The cap closes either end of a linear carriage and turns its guide balls round. Datum: carriage end face x = 0, centreline y, rail base z.

- Balls of 3 mm leave the rail's track at y ±16.9 and return at ±10.7, z 13.5, round pressed-in half spools (radius 2, 4.4 high, centred at ±13.8).
- Rail: channel 34.5 wide, floor at z 6, corner radii 5; relief behind each track 1.6 high, to y 19.4.
- Carriage: 33 wide, z 7 to 26; M2 threads at (y, z) ±14, 18 (shared with a wiper plate outside) and -9, 21.5; 2 mm holes, 2 deep, at ±7.5, 9.5.
- Screw: 8 mm, z 15.5.
- M4 grease fitting at 9, 21.5, feeding both turns and a nut inlet at y 0, z 22.4 to 23.
- Cover strips hook in at z 20.3 to 21.8, y 13.1 to 17.5, as far as x 1.6, and x 3.5 from y 13.1 to 14.6.
- A 0.6 mm wire at y ±18.9, z 13.5 hooks over the outer face and 2.8 down it at ±15.2.
- Thickness up to 6.3, to keep the module's stroke of 120.
- 3,000 a year.

Ball turns, ducts and hook pockets all open in one face, so the cap suits a simple two-part mould, parted at that face. Acetal lets the balls slide. One mould serves both ends; the grease port is tapped afterwards and takes a nipple or a plug.

The turn reaches 4.75 mm deep, so a thickness of 5.8 leaves a wall of 1.05, and about half that under the wire's bed. A tapered tongue on each side scoops the balls out of the track at 17 degrees. Its nose, 1.3 high, runs in the rail's relief and ends 0.85 mm short of the relief's bottom. The wire runs in that gap, 0.05 mm from the tip and 0.2 mm from the rail, so the nose can't be longer.

Two pegs locate the cap. One sunk screw holds it until the wiper's two screws go in.

Grease flows through 1.2 x 0.6 mm grooves to a fork over the screw, then by like branches to both turns and the nut. Pockets 3.6 deep in the outer face keep the walls even, which limits sink. The 9 mm bore, narrowed a little by its draft, clears the screw by at least 0.4.

The model, in FreeCAD:

```python
"""End cap. Its inner face lies on x = 0."""

import math

import FreeCAD as App
import Part
from FreeCAD import Vector

CLEARANCE = {2: 2.2, 2.5: 2.7, 3: 3.4, 4: 4.5}
LEAD_IN = 0.3
MOULD_PLAY = 0.1  # round each moulded piece that sits in another
TRACK_Y, TRACK_Z = 16.9, 13.5
TURN_R, WAY_D = 3.1, 3.3  # the turns and the return bore
TURN_Y, RETURN_Y = TRACK_Y - TURN_R, TRACK_Y - 2 * TURN_R
TRACKS = [(TRACK_Y, TRACK_Z), (-TRACK_Y, TRACK_Z)]
WIRE_D, WIRE_Y, WIRE_BEND_R, WIRE_END_Y, WIRE_HOOK_L = 0.6, 18.9, 1.2, 15.2, 2.8
AXIS_Z = 15.5
BODY_W = 33
BODY_Z = 7
BODY_CHAMFER = 3
CAP_T, CAP_INSET, CAP_TOP, DRAFT = 5.8, 0.1, 25.3, 0.6
CAP_M = 2
CAP_HOLES = [(14, 18), (-14, 18)]
CAP_BORE_D = 9
HOLD_AT = (-9, 21.5)
HOLD_SEAT_T = 3
PEG_L = 1.5
PEG_HOLE_D = 2
PEGS = [(7.5, 9.5), (-7.5, 9.5)]
SCOOP_R, SCOOP_X, NOSE_W, NOSE_Y = 1.35, 1.4, 1.3, 18.55  # the tongue: its nose runs in the rail's relief and takes the balls up at 17 degrees
SPOOL_R, SPOOL_H, SPOOL_GRIP = 2, 4.4, 0.08  # a turn guide sits this tight between its end faces
WIRE_BED_L = 2.4
PORT_Y = 9
PORT_Z = 21.5
PORT_M = 4
DUCT_W, DUCT_DEPTH, FEED_Z, FORK_R, BRANCH_Z = 1.2, 0.6, 23.9, 6.5, 17.3
CORE_DEPTH = 3.6  # pockets that keep the cap's walls even
CORE_W, CORE_SLOTS = 2.2, [(0, 22.6, 11, 0), (7, 13.3, 10, 90), (-7, 13.3, 10, 90), (11, 9.5, 3.4, 0), (-11, 9.5, 3.4, 0), (10.4, 17.3, 2.4, 0), (-10.4, 17.3, 2.4, 0)]  # y, z, length, angle
HEAD_ROOM_D = 4.3
STRIP_LEG_Y = 17.5
STRIP_TOP = 21.8
HOOK_T, HOOK_Y, HOOK_L = 1.5, 13.1, 3.5

ORIGIN, X, Y, Z = Vector(0, 0, 0), Vector(1, 0, 0), Vector(0, 1, 0), Vector(0, 0, 1)


def shrink(depth, draft=DRAFT):
    """How far a drafted wall moves in over a depth."""
    return depth * math.tan(math.radians(draft))


def polygon(points):
    """Closed wire through the points."""
    return Part.makePolygon(points + points[:1])


def trace(points, radius, width, depth):
    """Groove along a square-cornered path across the rail, its corners rounded, from the path toward +x."""
    pieces, start = [], points[0]
    for i in range(1, len(points)):
        corner = points[i]
        last = i == len(points) - 1
        way = (corner - start).normalize()
        end = corner if last else corner - way * radius
        side, deep = way.cross(X) * (width / 2), X * depth
        pen = Part.Face(polygon([start - side, start + side, start + side + deep, start - side + deep]))
        pieces.append(pen.extrude(end - start))
        if not last:
            turn = (points[i + 1] - corner).normalize()
            pieces.append(pen.translated(end - start).revolve(end + turn * radius, way.cross(turn), 90))
            start = corner + turn * radius
    return pieces[0].multiFuse(pieces[1:]).removeSplitter()


def block_section(x, inset, top, draw_in=0.0):
    """Outline of the carriage across the rail; its lower corners clear the channel's radii."""
    half, low, high = BODY_W / 2 - inset - draw_in, BODY_Z + inset + draw_in, top - draw_in
    corner = BODY_CHAMFER - (2 - math.sqrt(2)) * draw_in
    outline = [(-half, high), (-half, low + corner), (corner - half, low), (half - corner, low), (half, low + corner), (half, high)]
    return polygon([Vector(x, y, z) for y, z in outline])


def turn_room():
    """Cutter for the outside of a ball turn, with the seat of its turn guide: half a disc with a round rim, toward +x."""
    seat_r, seat_h, way_r = SPOOL_R + MOULD_PLAY, (SPOOL_H - SPOOL_GRIP) / 2, WAY_D / 2
    rim = Part.Arc(Vector(0, -TURN_R, way_r), Vector(0, -TURN_R - way_r, 0), Vector(0, -TURN_R, -way_r)).toShape()
    rest = Part.makePolygon([
        Vector(0, -TURN_R, -way_r),
        Vector(0, -seat_r, -way_r),
        Vector(0, -seat_r, -seat_h),
        Vector(0, 0, -seat_h),
        Vector(0, 0, seat_h),
        Vector(0, -seat_r, seat_h),
        Vector(0, -seat_r, way_r),
        Vector(0, -TURN_R, way_r),
    ])
    return Part.Face(Part.Wire([rim] + rest.Edges)).revolve(ORIGIN, Z, 180)


def hook_plan(z, play=0.0):
    """A top seal's hook seen from above, from the end face of the carriage body outward; with play, its pocket."""
    inner, outer, back, front = HOOK_Y - play, HOOK_Y + HOOK_T + play, MOULD_PLAY - play, MOULD_PLAY + HOOK_T + play
    hook = [(back, inner), (HOOK_L + play, inner), (HOOK_L + play, outer), (front, outer), (front, STRIP_LEG_Y), (back, STRIP_LEG_Y)]
    return Part.Face(polygon([Vector(x, y, z) for x, y in hook]))


def ducts():
    """The grease ducts in a cap's inner face: a branch from the fork to each turn, and the feed from the port."""
    inner, outer = FORK_R - DUCT_W / 2, FORK_R + DUCT_W / 2
    pen = Part.Face(polygon([
        Vector(0, inner, AXIS_Z),
        Vector(0, outer, AXIS_Z),
        Vector(DUCT_DEPTH, outer, AXIS_Z),
        Vector(DUCT_DEPTH, inner, AXIS_Z),
    ]))
    fork = pen.revolve(Vector(0, 0, AXIS_Z), X, 180)
    low = BRANCH_Z - DUCT_W / 2
    fork = fork.cut(Part.makeBox(3 * DUCT_DEPTH, BODY_W, BRANCH_Z, Vector(-DUCT_DEPTH, -BODY_W / 2, low - BRANCH_Z)))
    branch = Part.makeBox(DUCT_DEPTH, RETURN_Y - FORK_R + DUCT_W, DUCT_W, Vector(0, inner, low))
    branch = branch.fuse(Part.makeBox(DUCT_DEPTH, DUCT_W, BRANCH_Z - TRACK_Z, Vector(0, RETURN_Y - DUCT_W / 2, TRACK_Z)))
    feed = trace(
        [Vector(0, PORT_Y, PORT_Z), Vector(0, PORT_Y, FEED_Z), Vector(0, 0, FEED_Z), Vector(0, 0, AXIS_Z + FORK_R)],
        DUCT_W, DUCT_W, DUCT_DEPTH,
    )
    return fork.multiFuse([branch, branch.mirror(ORIGIN, Y), feed]).removeSplitter()


def cap_inner_hollows():
    """Cutter for what opens in an end cap's inner face: ball turns, hook pockets and grease ducts."""
    pocket = hook_plan(STRIP_TOP + MOULD_PLAY, MOULD_PLAY).extrude(Vector(0, 0, -HOOK_T - 2 * MOULD_PLAY))
    turns = [turn_room().translated(Vector(0, y, TRACK_Z)) for y in (TURN_Y, -TURN_Y)]
    return pocket.multiFuse([pocket.mirror(ORIGIN, Y)] + turns + [ducts()]).removeSplitter()


def scoop_section(x, y, z, draw_in=0.0):
    r, tip, half = SCOOP_R - draw_in, NOSE_Y - TRACK_Y - draw_in, NOSE_W / 2 - draw_in
    root = math.sqrt(r**2 - half**2)

    def at(v, w):
        return Vector(x, y + v, z + w)

    upper = Part.Arc(at(root, half), at(0, r), at(-root, half)).toShape()
    back = Part.makePolygon([at(-root, half), at(-tip, half), at(-tip, -half), at(-root, -half)])
    lower = Part.Arc(at(-root, -half), at(0, -r), at(root, -half)).toShape()
    nose = Part.makePolygon([at(root, -half), at(tip, -half), at(tip, half), at(root, half)])
    return Part.Wire([upper] + back.Edges + [lower] + nose.Edges)


def slot_section(x, length, width, draw_in=0.0):
    """Outline of a slot along y, centred on the x axis."""
    c, r = (length - width) / 2, width / 2 - draw_in
    return Part.Wire([
        Part.LineSegment(Vector(x, -c, -r), Vector(x, c, -r)).toShape(),
        Part.Arc(Vector(x, c, -r), Vector(x, c + r, 0), Vector(x, c, r)).toShape(),
        Part.LineSegment(Vector(x, c, r), Vector(x, -c, r)).toShape(),
        Part.Arc(Vector(x, -c, r), Vector(x, -c - r, 0), Vector(x, -c, -r)).toShape(),
    ])


def drafted_bore(y, z, d, depth):
    """Cutter for a round bore from the cap's outer face inward."""
    return Part.makeCone(d / 2, d / 2 - shrink(depth), depth, Vector(CAP_T, y, z), -X)


port_d = PORT_M

cap = Part.makeLoft([block_section(0, CAP_INSET, CAP_TOP), block_section(CAP_T, CAP_INSET, CAP_TOP, shrink(CAP_T))], True, True)
added = []
for y, z in TRACKS:
    added.append(Part.makeLoft([scoop_section(SCOOP_X, y, z), scoop_section(CAP_T, y, z, shrink(CAP_T - SCOOP_X))], True, True))
for y, z in PEGS:
    peg = Part.makeCylinder((PEG_HOLE_D - MOULD_PLAY) / 2, PEG_L, Vector(0, y, z), -X)
    added.append(peg.makeChamfer(LEAD_IN, [e for e in peg.Edges if e.CenterOfMass.x < LEAD_IN - PEG_L]))
cap = cap.multiFuse(added).removeSplitter()

cap = cap.cut(cap_inner_hollows())
cap = cap.cut(drafted_bore(0, AXIS_Z, CAP_BORE_D, CAP_T))
for y, z in CAP_HOLES + [HOLD_AT]:
    cap = cap.cut(Part.makeCylinder(CLEARANCE[CAP_M] / 2, CAP_T, Vector(0, y, z), X))
cap = cap.cut(Part.makeCylinder(port_d / 2, CAP_T, Vector(0, PORT_Y, PORT_Z), X))
cap = cap.cut(drafted_bore(HOLD_AT[0], HOLD_AT[1], HEAD_ROOM_D, CAP_T - HOLD_SEAT_T))

for y, z, length, angle in CORE_SLOTS:
    core = Part.makeLoft([
        slot_section(CAP_T, length, CORE_W),
        slot_section(CAP_T - CORE_DEPTH, length, CORE_W, shrink(CORE_DEPTH, 2 * DRAFT)),
    ], True, True)
    core.rotate(ORIGIN, X, angle)
    core.translate(Vector(0, y, z))
    cap = cap.cut(core)

# beds for the hooked ends of the retaining wires
bed_depth = WIRE_D + MOULD_PLAY
bed_w = WIRE_D + 2 * MOULD_PLAY
bed_x, bed_z = CAP_T - bed_depth, TRACK_Z - bed_w / 2
bed_y_l = WIRE_Y - WIRE_END_Y - WIRE_BEND_R
bed = Part.makeBox(WIRE_BED_L, bed_y_l, bed_w, Vector(CAP_T - WIRE_BED_L, WIRE_Y - bed_y_l, bed_z))
core = Part.makeBox(2 * CAP_T, 2 * CAP_T, bed_w, Vector(bed_x - 2 * CAP_T, NOSE_Y - 2 * CAP_T, bed_z))
bend = [e for e in core.Edges if e.CenterOfMass.x > bed_x - 0.01 and e.CenterOfMass.y > NOSE_Y - 0.01]
bed = bed.cut(core.makeFillet(WIRE_BEND_R - WIRE_D / 2, bend))
hook = trace(
    [Vector(bed_x, WIRE_END_Y, TRACK_Z - WIRE_HOOK_L - LEAD_IN), Vector(bed_x, WIRE_END_Y, TRACK_Z), Vector(bed_x, WIRE_Y, TRACK_Z)],
    WIRE_BEND_R, bed_w, bed_depth,
)
for cutter in (bed, hook):
    cap = cap.cut(cutter)
    cap = cap.cut(cutter.mirror(ORIGIN, Y))

result = cap.removeSplitter()
Part.show(result)
```
